A motor driver board in a robot joint makes about 5 W, in still air. Lead that heat into the aluminium housing below. Positions are from the joint's axis, heights from the housing's mounting face.

- The board's underside is at 28.5 mm. Its hot area is 18 × 28 mm, from 24.5 to 42.5 mm out. A thermal pad, 0.8 mm when pressed and 3 W/mK, goes between.
- Two M3 × 30 screws enter the housing 46.3 mm out, 9 mm to either side.
- An encoder ring of 23 mm radius turns at heights from 22.2 to 26.2 mm.
- A brake ring of 41.3 mm radius lies on the mounting face.
- In one joint a 5.5 mm hexagon post stands 49 mm out, midway between the screws.
- The mounting face ends at 52.4 mm radius.
- 3,000 a year.

The heat has to go down outside the brake ring and reach in under the board, which makes an L. That section is constant, so I saw 28 mm lengths from a 6063 extrusion, an alloy that conducts well.

The leg is 8 mm thick, from 42.3 to 50.3 mm out, so it passes the brake ring with 1 mm to spare. The arm is 4 mm thick and ends 24.5 mm out, 1.5 mm from the turning encoder ring. A 3 mm gusset fills the inner corner. The top is at 27.7 mm, which leaves 0.8 mm for the pad.

The pad adds 0.0008 / (3 × 0.000504) = 0.5 K/W. With metal and contact faces I estimate 2.3 K/W in all, so 5 W raises the board by about 12 K.

The screws run down through the leg, with their heads sunk. An 8 mm round notch in its back clears the post, so one piece fits all three joints.

CAD program (build123d, mm):

```python
"""Heat bridge. Leads the 5 W of a large power board into the housing, at about 2.3 K a watt."""

from math import ceil, hypot
from types import SimpleNamespace as Sizes
from build123d import *

SLIP = 0.02  # off the radius of a spigot
CLEAR = {2: 2.4, 3: 3.4, 4: 4.5, 5: 5.5, 6: 6.6, 10: 11}
HEAD = {2: 3.8, 3: 5.5, 4: 7, 5: 8.5, 6: 10, 10: 16}  # ISO 4762
SUNK = 0.3  # a head lies this far below its face
SMALL = Sizes(name="small", shaft_r=12.5, flats=23, collar_r=14, bore_r=9.5, tube_r=8.5, tube_bore_r=7, steady_r=11.5, code_r=17,
              groove_r=11.95, clip_t=1.2, root_r=15.6, tip_r=19.4, tooth_w=5, stop_r=17.7, stop_d=3, boss_gap=17, guide_r=23, guide_m=3,
              plate_r=30, disc_r=27.1, disc_hub_r=25.6, disc_bore_r=19, bay_x=11.5, bay_r=13, ring_r=29.5,
              spring_d=4.8, spring_wire=0.22, spring_coils=4, spring_free=9,  # four give 1 N set and 1.4 N released
              coil_w=12, coil_h=12, coil_axis=6.8, plunger_d=5, pull_n=7.5, hold_n=7, coil_grams=(12, 3.6),
              lug_r=35, lug_w=7.4, push_r=25, pivot_r=35, leaf_t=0.6, clamp=0.35, board_r=39, notch_x=29, post_r=37, window=18,
              inlet_x=12.5, loop_z=13.5, branches={"centre": (40, 42), "port": (41, 44)}, encoder_lead=65)
LARGE = Sizes(name="large", shaft_r=17.5, flats=32.5, collar_r=19.5, bore_r=13.5, tube_r=12.5, tube_bore_r=11, steady_r=16, code_r=23,
              groove_r=16.5, clip_t=1.5, root_r=21.4, tip_r=26.1, tooth_w=6, stop_r=24, stop_d=4, boss_gap=24, guide_r=30.6, guide_m=4,
              plate_r=38, disc_r=35.6, disc_hub_r=33.6, disc_bore_r=26, bay_x=14.5, bay_r=18, ring_r=41.3,
              spring_d=5.8, spring_wire=0.3, spring_coils=3, spring_free=8,  # four give 2 N set and 3.2 N released
              coil_w=16, coil_h=15, coil_axis=8.2, plunger_d=7, pull_n=14.5, hold_n=16, coil_grams=(22, 5.7),
              lug_r=47, lug_w=13, push_r=35, pivot_r=49, leaf_t=0.8, clamp=0.5, board_r=51.5, notch_x=39, post_r=49, window=24,
              inlet_x=-12.5, loop_z=18, branches={"centre": (63, 54, 80), "port": (62, 46, 62)}, encoder_lead=85)
SHEET = 1.5
LEAVES = 2
PRELOAD_Z = 2.4
BOARD_T = 1.6
HEADER_BASE = 2.5
HEADER_SOCKET = 4.4
STANDOFFS = (15, 8, ceil(HEADER_BASE + HEADER_SOCKET))  # under the encoder reader, the power board and the control board
READER_Z = PRELOAD_Z + SHEET + STANDOFFS[0]
POWER_Z = READER_Z + BOARD_T + STANDOFFS[1]
for s in (SMALL, LARGE):
    s.motor_code_r, s.output_code_r = s.shaft_r - 1.5, s.tube_r - 0.5  # bores of the encoder's rings, each of which lies on a shoulder
    s.journal_r = s.tube_r - SLIP / 2  # the cable tube slides in its bearing, also when it is warm
    s.guide_d, s.guide_head_d = s.guide_m + 1, s.guide_m + 3
    s.spacer_t, s.rim_z = PRELOAD_Z - LEAVES * s.leaf_t, LEAVES * s.leaf_t - s.clamp
SINK_X, SINK_WALL, SINK_NOSE, SINK_T, SINK_W, SINK_SCREW_Y, SINK_NOTCH = -46.3, 8, -24.5, 4, 28, 9, 8  # from a large power board down to the deck
PAD_T = 0.8
SINK_H, SINK_SCREWS = POWER_Z - PAD_T, [(SINK_X, side * SINK_SCREW_Y) for side in (1, -1)]
DOWN = (Align.CENTER, Align.CENTER, Align.MAX)


def corners(points):
    """The corners of a half section; a third number chamfers that corner."""
    out = []
    for k, (r, z, *chamfered) in enumerate(points):
        if not chamfered:
            out.append((r, z))
            continue
        for other in (points[k - 1], points[(k + 1) % len(points)]):
            share = chamfered[0] / hypot(other[0] - r, other[1] - z)
            out.append((r + (other[0] - r) * share, z + (other[1] - z) * share))
    return out


def half_section(points):
    with BuildSketch(Plane.XZ) as sketch:
        Polygon(*corners(points), align=None)
    return sketch.sketch


def plain_holes(places, d, depth):
    with Locations(*places):
        Cylinder(d / 2, depth, align=DOWN, mode=Mode.SUBTRACT)


def counterbored_holes(places, m, depth):
    plain_holes(places, CLEAR[m], depth)
    plain_holes(places, HEAD[m] + 0.5, m + SUNK)


def on_top(points, z):
    return [Pos(x, y, z) for x, y in points]


def heat_bridge_profile():
    back, front = SINK_X - SINK_WALL / 2, SINK_X + SINK_WALL / 2
    return [(back, 0), (front, 0), (front, SINK_H - SINK_T, 3), (SINK_NOSE, SINK_H - SINK_T), (SINK_NOSE, SINK_H), (back, SINK_H)]


with BuildPart() as bridge:
    extrude(half_section(heat_bridge_profile()), amount=SINK_W / 2, both=True)
    counterbored_holes(on_top(SINK_SCREWS, SINK_H), 3, SINK_H)
    plain_holes([Pos(-LARGE.post_r, 0, SINK_H)], SINK_NOTCH, SINK_H)  # room for the elbow cap's post

result = bridge.part
```
